A capacitive read head slides along a copper-patterned scale on a height gauge's column. This part shields the pattern from chips, oil and rubbing felt wipers.

- Cover the scale's full face: 13 mm wide, from 0.3 to 437.7 mm above the column's foot.
- The head passes 0.4 mm in front of the copper and needs 0.2 mm of air. The column's face lies 0.25 mm in front of the copper, and the cover must stay below it.
- An earthing screw sits on the middle line, 2.5 mm above the foot. Its 3.2 mm head must touch the copper.
- The head's electric field must pass through.
- Yearly need: 4,000.

The 0.4 mm between copper and head is shared equally: 0.2 mm of film and 0.2 mm of air. The film then lies 0.05 mm below the column's face.

PET is an insulator, so the head reads through it, and it withstands light oil. Self-adhesive film holds down the whole length without clamps, which would stand in the head's way. A steel-rule die cuts the flat outline, 13 × 437.4 mm, in one stroke.

The earthing screw needs bare copper under its head. A closed 3.6 mm hole would leave a strip of only 2.5 − 1.8 − 0.3 = 0.4 mm at the film's end, which would tear. The opening is therefore a notch that runs out through the end. It is 3.6 mm wide, which leaves 0.2 mm round the screw's head.

The part in FreeCAD (millimetres):

```python
"""Scale cover."""

import FreeCAD as App
import Part
from FreeCAD import Vector

COL_L = 438
SCALE_W = 13
FILM_T = 0.2
FILM_NOTCH = 3.6
EARTH_Z = 2.5
STRIP_END = 0.3

STRIP_Y = (STRIP_END, COL_L - STRIP_END)

x = SCALE_W / 2
r = FILM_NOTCH / 2

# Strip outline, open at the round end of the notch
outline = Part.makePolygon([
    Vector(r, EARTH_Z, 0),
    Vector(r, STRIP_Y[0], 0),
    Vector(x, STRIP_Y[0], 0),
    Vector(x, STRIP_Y[1], 0),
    Vector(-x, STRIP_Y[1], 0),
    Vector(-x, STRIP_Y[0], 0),
    Vector(-r, STRIP_Y[0], 0),
    Vector(-r, EARTH_Z, 0),
])
notch_end = Part.Arc(
    Vector(-r, EARTH_Z, 0),
    Vector(0, EARTH_Z + r, 0),
    Vector(r, EARTH_Z, 0),
).toShape()

film = Part.Face(Part.Wire(outline.Edges + [notch_end])).extrude(Vector(0, 0, FILM_T))

result = film
Part.show(result)
```
